Two stacked linear stages each have a cable chain beside them, and this part carries the chain's fixed end and the start of its lower run. Datum: middle of the stage base, on its underside; x is the travel.
- The base's side face is at y = 82.5, with M4 threads at x = -50, 30 and 112.5, z = 11.
- The chain is 44 mm wide. Its end foot sits at z = 4 and takes M3 screws at x = -1, y = 130 and 150 on the lower stage. On the upper stage everything lies 3 mm further along x and 5 mm further out.
- The upper stage's cables return under two flat clamps at x = -20 and 102, y = 105.5, with M3 screws 26 mm apart across the band.
- Nothing may hang below z = 0.
- The chain pulls with up to 20 N along x.
- The motor cables on the tray carry 80 V, so it must be earthed to the stage base through its M4 screws.
- Make 50 a year, one part for both stages.

A flat floor and an upright flange do the whole job, so it is one bend in 3 mm 5052-H32 sheet, a grade that folds without cracking at the 3 mm inside radius. The floor lies from z = 1 to 4: its top is the foot's level, and 1 mm stays free below.

The floor reaches y = 168, just past the outer chain's edge at 167. It runs from x = -65 to 120, which supports the cables beyond the chain's foot and takes in both clamps. The flange rises to z = 18, round the three M4 screws.

Both chain positions and the clamps are tapped in every tray, eight M3 threads in all, so one part suits either stage.

The flange holes begin only 1.75 mm above the bend. Cut in the flat they would be pulled out of round, so the sheet is cut and bent first, then drilled in a jig. Tumbling and black anodising follow. The anodising insulates, so the M3 threads and a ring 8 mm across round each flange hole, where the M4 head bears, are masked from it: the bare seats earth the tray through its screws.

The model, in CadQuery:

```python
"""Chain tray."""

import math
import cadquery as cq

CLEARANCE = {2: 2.4, 2.5: 2.9, 3: 3.4, 4: 4.5, 5: 5.5, 6: 6.6}
BOTH = (-1, 1)

STAGE_W = 165
SIDE = STAGE_W / 2
TRAY_SCREWS = (-50, 30, 112.5)
TRAY_SCREW_Z = 11
BAND_CLAMP_SCREW = 13

CHAIN_Y = 140
CHAIN_FIXED = 25
CHAIN_SHIFTS = [(0, 0), (3, 5)]  # x and y, on the lower and the upper stage
SHEET_T, SHEET_R, TRAY_LIFT = 3, 3, 1
FOOT_L = 22
FOOT_FROM_PIN = 15
FOOT_SCREW_Y = 10
FOOT_SCREWS = [(-FOOT_FROM_PIN - FOOT_L / 2, k * FOOT_SCREW_Y) for k in BOTH]
TRAY_X, TRAY_OUT, TRAY_FLANGE = (-65, 120), 168, 18
RETURN_Y = 105.5
TRAY_CLAMPS = [(x, RETURN_Y) for x in (-20, 102)]
TRAY_SIDE = [(x, TRAY_SCREW_Z) for x in TRAY_SCREWS]
TRAY_CHAIN = [(CHAIN_FIXED + x + dx, CHAIN_Y + y + dy) for dx, dy in CHAIN_SHIFTS for x, y in FOOT_SCREWS]
TRAY_BAND = [(x, y + k * BAND_CLAMP_SCREW) for x, y in TRAY_CLAMPS for k in BOTH]


def bent_angle(x0, x1, heel, toe, tip):
    """Sheet bent once: from the outer corner heel (y, z), flat to y = toe and upright to z = tip."""
    y, z = heel
    dy, dz = math.copysign(SHEET_T, toe - y), math.copysign(SHEET_T, tip - z)
    middle = (x0 + x1) / 2
    return (
        cq.Workplane("YZ", origin=(x0, 0, 0))
        .polyline([(y, z), (toe, z), (toe, z + dz), (y + dy, z + dz), (y + dy, tip), (y, tip)])
        .close()
        .extrude(x1 - x0)
        .edges(cq.selectors.NearestToPointSelector((middle, y, z)))
        .fillet(SHEET_R + SHEET_T)
        .edges(cq.selectors.NearestToPointSelector((middle, y + dy, z + dz)))
        .fillet(SHEET_R)
    )


# M4 clearance holes through the upright flange
side_holes = (
    cq.Workplane("XZ", origin=(0, SIDE + SHEET_T, 0))
    .pushPoints(TRAY_SIDE)
    .circle(CLEARANCE[4] / 2)
    .extrude(SHEET_T)
)

# M3 threads through the flat, at their nominal diameter
threads = (
    cq.Workplane("XY", origin=(0, 0, TRAY_LIFT))
    .pushPoints(TRAY_CHAIN + TRAY_BAND)
    .circle(3 / 2)
    .extrude(SHEET_T)
)

tray = bent_angle(*TRAY_X, (SIDE, TRAY_LIFT), TRAY_OUT, TRAY_FLANGE)
result = tray.cut(side_holes).cut(threads)
```
